A 25 kg battery stands in a robot and sticks up through an opening in its deck. One strap across it must keep it in place, even if the robot is tipped over: 245 N.

From the deck's top and the battery's middle:
- The battery is 304 mm wide, and its top is 36 mm up.
- The deck's opening ends 154 mm to each side. M6 threads are at 167 mm.
- Two foam pads, 40 mm square and 5 mm thick, lie between strap and battery at 127 mm to each side. They should be squeezed by 1.5 mm.
- Coupling arms and cables move above, so nothing may stand higher than 46 mm.
- The strap comes off at each battery change, with hand tools.
- Dry, indoors. 40 a year.

With so little height above the battery, a flat steel strap beats webbing and a buckle. I bend a hat from 2 mm S235, 40 mm wide like the pads, laser-cut and zinc-plated.

Its underside lies 39.5 mm above the deck: 36 mm of battery plus 3.5 mm of squeezed foam. The feet seat on the deck, so the squeeze is the same every time, however hard the screws are turned. The top comes to 41.5 mm, clear of the arms.

The legs stand 2 mm from the battery, in line with the opening's edges. Each foot reaches out to 178 mm and has a 6.6 mm hole at 167 mm, where the screw's head clears the bend. Two screws free the strap.

Tipped over, each pad pushes with 122 N, 28 mm from the leg. That is 3.4 N·m on a section of 27 mm³, or about 130 MPa, below the steel's 235.

CAD program (CadQuery, mm):

```python
"""Battery strap."""

import cadquery as cq

LEFT, RIGHT = -1, 1
SIDES = (LEFT, RIGHT)
CLEAR = {3: 3.4, 4: 4.5, 5: 5.5, 6: 6.6, 8: 9.0}  # clearance holes
DECK_Z, DECK_T = 160, 10
DECK_TOP = DECK_Z + DECK_T
BATTERY_W = 304
BATTERY_TOP = 206
BATTERY_PLAY = 2
STRAP_W, STRAP_T, STRAP_HALF, STRAP_SCREW = 40, 2, 178, 167
FOAM_T = 5
FOAM_SQUEEZE = 1.5
STRAP_Z = BATTERY_TOP + FOAM_T - FOAM_SQUEEZE

t = STRAP_T
leg, top = BATTERY_W / 2 + BATTERY_PLAY + t / 2, STRAP_Z - DECK_TOP + t / 2
under = [(STRAP_HALF, 0), (leg - t / 2, 0), (leg - t / 2, top - t / 2)]
over = [(STRAP_HALF, t), (leg + t / 2, t), (leg + t / 2, top + t / 2)]
profile = (
    under
    + [(-y, z) for y, z in under[::-1]]
    + [(-y, z) for y, z in over]
    + over[::-1]
)
strap = cq.Workplane("YZ").polyline(profile).close().extrude(STRAP_W / 2, both=True)

# inside of the bends
strap = (
    strap.edges("|X")
    .filter(lambda e: abs(e.Center().y) < leg + t and t / 2 < e.Center().z < top)
    .fillet(t)
)
# outside of the bends
strap = (
    strap.edges("|X")
    .filter(lambda e: abs(e.Center().y) < leg + t and not t / 2 < e.Center().z < top)
    .fillet(2 * t)
)

holes = (
    cq.Workplane("XY")
    .pushPoints([(0, side * STRAP_SCREW) for side in SIDES])
    .circle(CLEAR[6] / 2)
    .extrude(t)
)

result = strap.cut(holes)
```
